- Cools one half of a quadcopter's speed controller, up to about 6 W.
- Datum: the board stack's axis; x forward, y sideways; z 0 is the top of the thermal pads it lies on. All mm.
- Two adhesive pads, 7 long by 18 across, at (±23.9, 15.8).
- Rubber grommets, 6.3 diameter, rise through it at (±15.25, 15.25).
- Another board hangs above from z 5.7, out to y 20 and x ±26, with small parts below it.
- Beyond that board the roof is at z 14.6 and the side wall at y 27.
- A USB plug and a memory card pass above it across the middle, 18 wide, from z 3 up.
- A fan draws air along x.
- 24,000 a year.

Air runs along x, so fins along x give a constant section: an extrusion in 6063-T6, sawn to 56 mm. That length covers both pads.

The room sets the fins' height. Under the upper board five fins stand 3 mm high and leave 2.7 mm for its parts. Beside the board, at y 22 and 25.6, there is height to spare, so two fins rise to 11 mm and give most of the fins' surface. All are 1 mm thick on a 1.2 mm base, and the outer face at y 26.1 stays clear of the wall.

Two operations follow on the mill, in light cuts that spare the fins. Holes of 7 mm pass the grommets, which also locate the piece while the adhesive pads hold it. A notch 18 mm wide cuts the tall fins down to 3 mm in the middle, for the USB plug and the card. The temperature rise is still to be tested.

CAD program (CadQuery, mm):

```python
"""Heat sink. The left one, with its underside at z = 0. It lies on two thermal pads, and two grommets locate it."""

import cadquery as cq

CORNERS = [(1, -1), (-1, -1), (-1, 1), (1, 1)]
STACK_PITCH = 30.5
STACK = [(i * STACK_PITCH / 2, j * STACK_PITCH / 2) for i, j in CORNERS]
ESC = (68, 52)
SINK_L, SINK_BASE, SINK_HOLE, SINK_NOTCH, FIN_T = 56, 1.2, 7, 18, 1
LOW_FINS, LOW_FIN_H, HIGH_FINS, HIGH_FIN_H = [7.3 + 3 * k for k in range(5)], 3, (22, 25.6), 11  # under the flight controller, and beside it
UP = (True, True, False)


def sink_section():
    """The extruded profile, as y and z."""
    fins = [(y, LOW_FIN_H) for y in LOW_FINS] + [(y, HIGH_FIN_H) for y in HIGH_FINS]
    comb = [(y + side * FIN_T / 2, z) for y, h in fins for side, z in ((-1, SINK_BASE), (-1, h), (1, h), (1, SINK_BASE))]
    return [(comb[0][0], 0), *comb[1:-1], (comb[-1][0], 0)]


sink = cq.Workplane("YZ").polyline(sink_section()).close().extrude(SINK_L / 2, both=True)
holes = cq.Workplane("XY").pushPoints(STACK[2:]).circle(SINK_HOLE / 2).extrude(HIGH_FIN_H, both=True)
notch = (  # way for the USB plug and the memory card
    cq.Workplane("XY", origin=(0, 0, LOW_FIN_H))
    .box(SINK_NOTCH, 2 * ESC[1], HIGH_FIN_H, centered=UP)
)

result = sink.cut(holes).cut(notch)
```
